The vertical guide rail of a dispensing head needs a straight, stiff seat on the front of its tower. Datum: the tower's centreline and foot; x right, z up.

- The face closes a box 62 mm wide, from z = 47 to 175. M3 threads in the box's ends lie at x = ±14, z = 171 and x = ±19, z = 51.
- Rail: 12 mm wide, 107 mm long, centred at x = 19, z = 109.5, with four M3 screws at 25 mm pitch.
- A drive bracket 12 mm wide and 12.5 mm high passes through at x = -14. Its underside travels from z = 81 to 141.
- Rubber pads, 6 mm in diameter and 3 mm high, stop the bracket at both ends; it can push with 120 N, from a screw 59 mm behind the pads' middle.
- The head and its load, 18 N together, hang up to 145 mm ahead of the face.
- Nothing but the rail and its head may stand out in front.
- Make 100 a year.

The overhung head's weight loads the rail with at most 18 N × 145 mm = 2.6 N m. When the drive stalls against the upper pad, its screw adds 120 N × 59 mm = 7.1 N m, which makes 9.7 N m. Over the 25 mm between two rail screws that pulls one of them with about 390 N, and a stainless M3 screw bears over 2000 N. So the seat has to be thick enough to stay straight and to hold threads. An 8 mm plate of 6061 leaves 7 mm under the rail for its M3 screws.

The rail lies in a groove 12.1 mm wide and 1 mm deep, which sets it upright without a gauge. The groove runs out at the bottom edge, so the cutter enters there.

The bracket's slot is 16 mm wide and runs from z = 78 to 156.5: the bracket's travel of 60 mm and its height of 12.5 mm, plus 3 mm at each end for a pad. The pads bond to the slot's ends, and 8 mm of thickness gives their 6 mm diameter a full seat. Between slot and groove 19 mm of solid plate remains.

Four counterbores 3.2 mm deep sink the M3 heads. The plate is milled in two set-ups.

The model, in build123d:

```python
"""Box face. x and z are the tower's; y = 0 is the back of the box, 33 mm behind this plate's front, and -y points forward."""

from build123d import *

FRONT = (0, -1, 0)
CUT = Mode.SUBTRACT
CLEAR = {2: 2.4, 2.5: 2.9, 3: 3.4, 4: 4.5, 5: 5.5}
COUNTERBORE = {2.5: 5, 3: 6, 4: 7.5}
CORNER_R = 3.2  # inside corners that a 6 mm cutter leaves
Z_DOWN, Z_UP = 52, 8
RAIL = {  # width, height, waist, hole pitch, screw, counterbore and its depth
    15: (15, 10, 12.6, 40, 3, 6, 4.5), 12: (12, 8, 10, 25, 3, 6, 4.5), 7: (7, 4.8, 5.8, 15, 2, 4.2, 2.3)}
BUMPER_H = 3
SEAT_DEPTH = 1
TOWER_W = 68
TOWER_H = 175
BOX_Z, BOX_DEPTH, BOX_T, CHEEK_T = 47, 33, 8, 3  # the box that carries the Z rail
BOX_W = TOWER_W - 2 * CHEEK_T
BOX_FRONT_SCREWS = {"top": 14, "bottom": 19}
Z_RAIL_X = 19
Z_RAIL_Z = 109.5
Z_RAIL_L = 107
BRACKET_X = -14
BRACKET_W = 12
BRACKET_Z = (133, 145.5)


def span(size, middle=0):
    return middle - size / 2, middle + size / 2


def on_y(y, points):
    return [(x, y, z) for x, z in points]


def facing(points, way, sink=0):
    return [Plane(Vector(p) - Vector(way) * sink, z_dir=way).location for p in points]


def block(x, y, z, mode=Mode.ADD, r=0, along=Axis.Z):
    """A box between limits, with its edges along one axis rounded."""
    (x0, x1), (y0, y1), (z0, z1) = sorted(x), sorted(y), sorted(z)
    solid = Solid.make_box(x1 - x0, y1 - y0, z1 - z0, Plane((x0, y0, z0)))
    add(solid.fillet(r, solid.edges().filter_by(along)) if r else solid, mode=mode)


def hole(points, way, d, depth, lead_in=0):
    with Locations(*facing(points, way)):
        Cylinder(d / 2, depth, align=(Align.CENTER, Align.CENTER, Align.MAX), mode=CUT)
        if lead_in:
            Cone(d / 2, d / 2 + lead_in, lead_in, align=(Align.CENTER, Align.CENTER, Align.MAX), mode=CUT)


def counterbored(points, way, m, sink, through):
    hole(points, way, COUNTERBORE[m], sink)
    hole(points, way, CLEAR[m], through)


def rail_holes(size, length, middle=0):
    pitch = RAIL[size][3]
    count = int((length - 10) // pitch) + 1
    return [middle + (k - (count - 1) / 2) * pitch for k in range(count)]


BOX_LEVEL = {"top": TOWER_H - BOX_T / 2, "bottom": BOX_Z + BOX_T / 2}
FACE_SCREWS = [(sx * BOX_FRONT_SCREWS[end], z) for sx in (-1, 1) for end, z in BOX_LEVEL.items()]
Z_SLOT = (BRACKET_Z[0] - Z_DOWN - BUMPER_H, BRACKET_Z[1] + Z_UP + BUMPER_H)

with BuildPart() as face:
    block(span(BOX_W), (-BOX_DEPTH, BOX_T - BOX_DEPTH), (BOX_Z, TOWER_H))
    block(span(RAIL[12][0] + 0.1, Z_RAIL_X), (-BOX_DEPTH, SEAT_DEPTH - BOX_DEPTH), (0, Z_RAIL_Z + Z_RAIL_L / 2 + CORNER_R), CUT, CORNER_R, Axis.Y)
    block(span(BRACKET_W + 4, BRACKET_X), (-BOX_DEPTH, 0), Z_SLOT, CUT, CORNER_R, Axis.Y)
    counterbored(on_y(-BOX_DEPTH, FACE_SCREWS), FRONT, 3, 3.2, BOX_T)
    hole([(Z_RAIL_X, -BOX_DEPTH, z) for z in rail_holes(12, Z_RAIL_L, Z_RAIL_Z)], FRONT, 3, BOX_T)

result = face.part
```
